This part is the middle of a micro servo's case, and sets the centres between motor, gears and angle sensor in damp air. Taking x along the 23.0 x 11.5 mm case and z up from its lower seam, it meets the top case at z 7.7 (opening 21.2 x 9.7 mm) and the bottom case at z 0 (same opening, with a 3.3 mm wide lead notch at the -x end, bed at z -4.35, and behind it a dam with its face at x -9.6 and its top at z -0.3, over which the wires loop to their joints), and four 1.0 mm screws pass at (±10.45, ±4.7). From below it takes a motor at x 5.85 (10.0 mm round, 8.0 over flats facing x, boss 4.0 x 0.7, front face at z 6.8, 1.73 mN m) and a sensor at x -6 (8.4 mm wide, bush 1.9); a 1.0 x 12 mm pin at x 0 rises to z 17.1 through a wheel of 4.96 mm radius whose underside runs at z 7.7. We need 300,000 a year, and a 20 N pull on the lead's three 1.0 mm wires must not reach their joints.

The seats for motor, sensor and pin sit in one 0.9 mm deck, moulded in PA6, so one tool fixes their centres.

- **Seats:** the motor's boss enters a 3.94 mm hole and the sensor's bush a 1.87 mm one. These light presses only centre. Ribs and a cross wall, 0.08 mm clear of the bodies, take the motor's reaction torque without pulling it off centre.
- **Pin:** its 0.97 mm hole runs 2.5 mm deep into a 2.8 mm socket under the deck, since the deck alone is too thin to hold a long pin upright.
- **Wheel:** a well 0.2 mm deep gives it running room, with a raised pad round the pin as its thrust face.
- **Walls:** they thin to about 0.6 mm beside the motor, which nylon fills in our moulds.
- **Seams:** six lips locate the top case, and the ribs run on 1.0 mm as spigots into the bottom case.
- **Lead:** a tongue reaches down to 0.9 mm above the notch's bed. Its rounded end turns the wires upward, into a 0.8 mm gap between the tongue and the bottom case's dam, which squeezes them by a fifth. At a friction of 0.3 the turn alone would still pass on about 12 N of a 20 N pull; with the squeeze and the loop over the dam, the lead holds about 25 N.

CAD program (FreeCAD, mm):

```python
"""Middle case. Here z starts at the servo's underside, 6.8 below the lower seam."""

import math
import FreeCAD as App
import Part
from FreeCAD import Vector

LENGTH, WIDTH, CORNER_R = 23.0, 11.5, 0.7
LOWER_SEAM = 6.8
UPPER_SEAM = 14.5
SEAM_BREAK = 0.08
DRAFT = 0.5
WALL = 0.9
FIT = 0.05
LEAD_IN = 0.2
INSIDE_R = 0.25
DECK_UNDERSIDE = UPPER_SEAM - WALL
OUTPUT_X, PIN_X = -6.0, 0.0
MOTOR_X = 5.85
LIP_HIGH, LIP_THICK, LIP_LONG, LIP_X, LIP_DRAFT = 0.8, 0.8, 5.0, 6.2, 3
RIB_THICK, SPIGOT_LONG, CROSS_WALL_HIGH, SOCKET_D = 0.9, 1.0, 5.0, 2.8
SIDE_RIB_XS, END_RIB_Y = (-6.0, -3.0), 2.0
RIB_PLAY, RIB_LEAD_IN = 0.08, 0.15  # the ribs stand clear, so that only the seats centre motor and potentiometer
WELL_D, WELL_DEEP = 10.4, 0.2  # the first wheel lies in a well of the deck
NOTCH_WIDE = 3.3
NOTCH_BED = 2.45
NOTCH_GAP = 0.9
TONGUE_EDGE_R = 0.4
SCREW_X, SCREW_Y = 10.45, 4.7
SCREW_HOLE_D = 1.1
SCREW_BOSS_R = 1.2
WHEEL_GAP = 0.2
END_FLOAT = 0.08
FIRST_Z = UPPER_SEAM - WELL_DEEP + WHEEL_GAP
PIN_D = 1.0
PIN_Z = 11.9
PRESS = 0.03
MOTOR_D = 10.0
MOTOR_FLATS = 8.0
MOTOR_BOSS_D = 4.0
MOTOR_PRESS = 0.06  # the seat still grips the boss when the nylon has swollen
POT_WIDE = 8.4
POT_BUSH_D = 1.9
TONGUE_X = OUTPUT_X - POT_WIDE / 2 - RIB_PLAY - 2 * FIT  # the tongue's inner face
OVERRUN = 2.0  # how far a rib or block is drawn on into the wall
UP, DOWN = Vector(0, 0, 1), Vector(0, 0, -1)
CORNERS = [(sx * SCREW_X, sy * SCREW_Y) for sx in (-1, 1) for sy in (-1, 1)]


def edges_at(shape, z):
    """The edges that lie at height z."""
    return [edge for edge in shape.Edges if abs(edge.CenterOfMass.z - z) < 1e-5]


def drafted(x, y, length, width, start, end, angle=DRAFT):
    """A block about (x, y) from height start to height end, which narrows on its way by the draft angle."""
    high = abs(end - start)
    inset = math.tan(math.radians(angle)) * high
    u, v = length / 2, width / 2
    block = Part.makeWedge(-u, 0, -v, inset - v, inset - u, u, high, v, v - inset, u - inset)
    block.Placement = App.Placement(Vector(x, y, start), App.Rotation(Vector(1, 0, 0), math.copysign(90, end - start)))
    return block


def drafted_round(arcs, start, end, angle=DRAFT):
    """A prism from height start to height end, which narrows on its way by the draft angle.

    Its outline runs anticlockwise through arcs (centre x, centre y, radius, first and last angle of the
    outward normal), with tangent lines between them. Hollow arcs have a negative radius.
    """
    def point(arc, turn, z):
        r = arc[2] - math.tan(math.radians(angle)) * abs(z - start)
        return Vector(arc[0] + r * math.cos(math.radians(turn)), arc[1] + r * math.sin(math.radians(turn)), z)

    faces = []
    outlines = {start: [], end: []}
    for arc, following in zip(arcs, arcs[1:] + arcs[:1]):
        x, y, _, first, last = arc
        for z, edges in outlines.items():
            edges.append(Part.Arc(point(arc, first, z), point(arc, (first + last) / 2, z), point(arc, last, z)).toShape())
        low = min(first, last)
        side = Part.LineSegment(point(arc, low, start), point(arc, low, end)).toShape()
        faces.append(side.revolve(Vector(x, y, 0), UP, abs(last - first)))
        a, b = point(arc, last, start), point(following, following[3], start)
        if a.distanceToPoint(b) > 1e-6:
            c, d = point(following, following[3], end), point(arc, last, end)
            faces.append(Part.Face(Part.makePolygon([a, b, c, d, a])))
            outlines[start].append(Part.LineSegment(a, b).toShape())
            outlines[end].append(Part.LineSegment(d, c).toShape())
    faces += [Part.Face(Part.Wire(edges)) for edges in outlines.values()]
    return Part.makeSolid(Part.makeShell(faces))


def rounded(x, y, length, width, r):
    """The arcs of a rounded rectangle about (x, y)."""
    u, v = length / 2 - r, width / 2 - r
    return [(x + sx * u, y + sy * v, r, turn, turn + 90)
            for sx, sy, turn in ((1, 1, 0), (-1, 1, 90), (-1, -1, 180), (1, -1, 270))]


def room_outline(x, radius):
    """The inside of the case at a seam, as arcs. A circle (x, radius) relieves the side walls beside the motor."""
    r = INSIDE_R + FIT
    wall_x, wall_y = LENGTH / 2 - WALL, WIDTH / 2 - WALL
    # Roundings between the screw bosses and the end and side walls
    end_x, side_y = wall_x - r, wall_y - r
    end_y = SCREW_Y - math.sqrt((SCREW_BOSS_R + r) ** 2 - (SCREW_X - end_x) ** 2)
    side_x = SCREW_X - math.sqrt((SCREW_BOSS_R + r) ** 2 - (SCREW_Y - side_y) ** 2)
    end_turn = math.degrees(math.atan2(SCREW_Y - end_y, SCREW_X - end_x))
    side_turn = math.degrees(math.atan2(SCREW_Y - side_y, SCREW_X - side_x))
    # Roundings between the relief and the side walls
    relief_y = wall_y + r
    relief_x = math.sqrt((radius + r) ** 2 - relief_y ** 2)
    relief_turn = math.degrees(math.atan2(relief_y, relief_x))
    half = [
        (end_x, end_y, r, 0, end_turn),
        (SCREW_X, SCREW_Y, -SCREW_BOSS_R, end_turn, side_turn),
        (side_x, side_y, r, side_turn, 90),
        (x + relief_x, relief_y, -r, 90, relief_turn),
        (x, 0, radius, relief_turn, 180 - relief_turn),
        (x - relief_x, relief_y, -r, 180 - relief_turn, 90),
        (-side_x, side_y, r, 90, 180 - side_turn),
        (-SCREW_X, SCREW_Y, -SCREW_BOSS_R, 180 - side_turn, 180 - end_turn),
        (-end_x, end_y, r, 180 - end_turn, 180),
    ]
    return half + [(cx, -cy, cr, -last, -first) for cx, cy, cr, first, last in reversed(half)]


def middle_skin():
    """The outside of the middle case, with the lips that locate the top case, and the gear pin's hole."""
    skin = drafted_round(rounded(0, 0, LENGTH, WIDTH, CORNER_R), LOWER_SEAM, UPPER_SEAM)
    skin = skin.makeChamfer(SEAM_BREAK, edges_at(skin, UPPER_SEAM))
    inset = 2 * (WALL + FIT) + LIP_THICK
    lips = [rounded(sx * LIP_X, sy * (WIDTH - inset) / 2, LIP_LONG, LIP_THICK, LEAD_IN) for sx in (-1, 1) for sy in (-1, 1)]
    lips += [rounded(sx * (LENGTH - inset) / 2, 0, LIP_THICK, LIP_LONG, LEAD_IN) for sx in (-1, 1)]
    skin = skin.multiFuse([drafted_round(lip, UPPER_SEAM, UPPER_SEAM + LIP_HIGH, LIP_DRAFT) for lip in lips])
    # well and thrust pad under the first gear
    floor = Vector(PIN_X, 0, UPPER_SEAM - WELL_DEEP)
    skin = skin.cut(Part.makeCylinder(WELL_D / 2, WELL_DEEP, floor))
    skin = skin.fuse(Part.makeCylinder(SOCKET_D / 2, WHEEL_GAP - END_FLOAT, floor))
    pin_r = (PIN_D - PRESS) / 2
    mouth = Vector(PIN_X, 0, FIRST_Z - END_FLOAT)
    skin = skin.cut(Part.makeCylinder(pin_r, FIRST_Z - END_FLOAT - PIN_Z, mouth, DOWN))
    skin = skin.cut(Part.makeCone(pin_r + LEAD_IN, pin_r, LEAD_IN, mouth, DOWN))
    return skin.removeSplitter()


deep = DECK_UNDERSIDE - LOWER_SEAM
lean = math.tan(math.radians(DRAFT)) * deep
pot_room, motor_room = POT_WIDE + 2 * RIB_PLAY, MOTOR_FLATS + 2 * RIB_PLAY
end_rib_xs = OUTPUT_X - math.sqrt((pot_room / 2) ** 2 - (END_RIB_Y - RIB_THICK / 2) ** 2) - OVERRUN / 2, MOTOR_X + (motor_room + OVERRUN) / 2

# Ribs: they key potentiometer and motor, and end in spigots for the bottom case
spigot_end = LOWER_SEAM - SPIGOT_LONG
cross_wall_end = DECK_UNDERSIDE - CROSS_WALL_HIGH
ribs = [drafted(x, side * (pot_room + OVERRUN) / 2, RIB_THICK, OVERRUN, DECK_UNDERSIDE, spigot_end) for x in SIDE_RIB_XS for side in (-1, 1)]
ribs += [drafted(x, side * END_RIB_Y, OVERRUN, RIB_THICK, DECK_UNDERSIDE, spigot_end) for x in end_rib_xs for side in (-1, 1)]
ribs = [rib.makeChamfer(RIB_LEAD_IN, edges_at(rib, spigot_end)) for rib in ribs]
cross_wall = drafted(MOTOR_X - (motor_room + RIB_THICK) / 2, 0, RIB_THICK, WIDTH, DECK_UNDERSIDE, cross_wall_end)
ribs.append(cross_wall.makeChamfer(RIB_LEAD_IN, edges_at(cross_wall, cross_wall_end)))
pad = drafted(OUTPUT_X - (pot_room + OVERRUN) / 2, 0, OVERRUN, 2 * END_RIB_Y, DECK_UNDERSIDE, LOWER_SEAM - SPIGOT_LONG / 2)
spigots = drafted(0, 0, LENGTH - 2 * (WALL + FIT), WIDTH - 2 * (WALL + FIT), LOWER_SEAM, spigot_end, LIP_DRAFT)
inside = Part.makeBox(LENGTH - WALL, WIDTH - WALL, deep, Vector(-(LENGTH - WALL) / 2, -(WIDTH - WALL) / 2, LOWER_SEAM))
ribs = pad.multiFuse(ribs).common(inside.fuse(spigots)).removeSplitter()

room = drafted_round(room_outline(MOTOR_X, MOTOR_D / 2 + RIB_PLAY + lean), LOWER_SEAM, DECK_UNDERSIDE)
room = room.makeFillet(INSIDE_R, edges_at(room, DECK_UNDERSIDE))
case = middle_skin().cut(room).fuse(ribs).removeSplitter()

# Socket of the gear pin
socket_high = DECK_UNDERSIDE - (PIN_Z - WALL)
socket_end_r = SOCKET_D / 2 - math.tan(math.radians(DRAFT)) * socket_high
case = case.fuse(Part.makeCone(SOCKET_D / 2, socket_end_r, socket_high, Vector(PIN_X, 0, DECK_UNDERSIDE), DOWN))
case = case.cut(Part.makeCylinder((PIN_D - PRESS) / 2, DECK_UNDERSIDE - PIN_Z, Vector(PIN_X, 0, PIN_Z)))

# Tongue, under whose rounded end the lead turns
tongue_end = NOTCH_BED + NOTCH_GAP
blade = drafted((TONGUE_X - LENGTH / 2) / 2, 0, LENGTH / 2 + TONGUE_X, NOTCH_WIDE - 2 * FIT, LOWER_SEAM, tongue_end)
blade = blade.makeFillet(TONGUE_EDGE_R, [edge for edge in edges_at(blade, tongue_end) if edge.BoundBox.YLength > 2])
case = case.fuse(blade).removeSplitter()

# Seats for the motor's boss and the potentiometer's bush
for x, seat_d in ((MOTOR_X, MOTOR_BOSS_D - MOTOR_PRESS), (OUTPUT_X, POT_BUSH_D - PRESS)):
    seat = Vector(x, 0, DECK_UNDERSIDE)
    case = case.cut(Part.makeCylinder(seat_d / 2, WALL, seat))
    case = case.cut(Part.makeCone(seat_d / 2 + LEAD_IN, seat_d / 2, LEAD_IN, seat))
for x, y in CORNERS:
    case = case.cut(Part.makeCylinder(SCREW_HOLE_D / 2, UPPER_SEAM - LOWER_SEAM, Vector(x, y, LOWER_SEAM)))

result = case.removeSplitter()
Part.show(result)
```
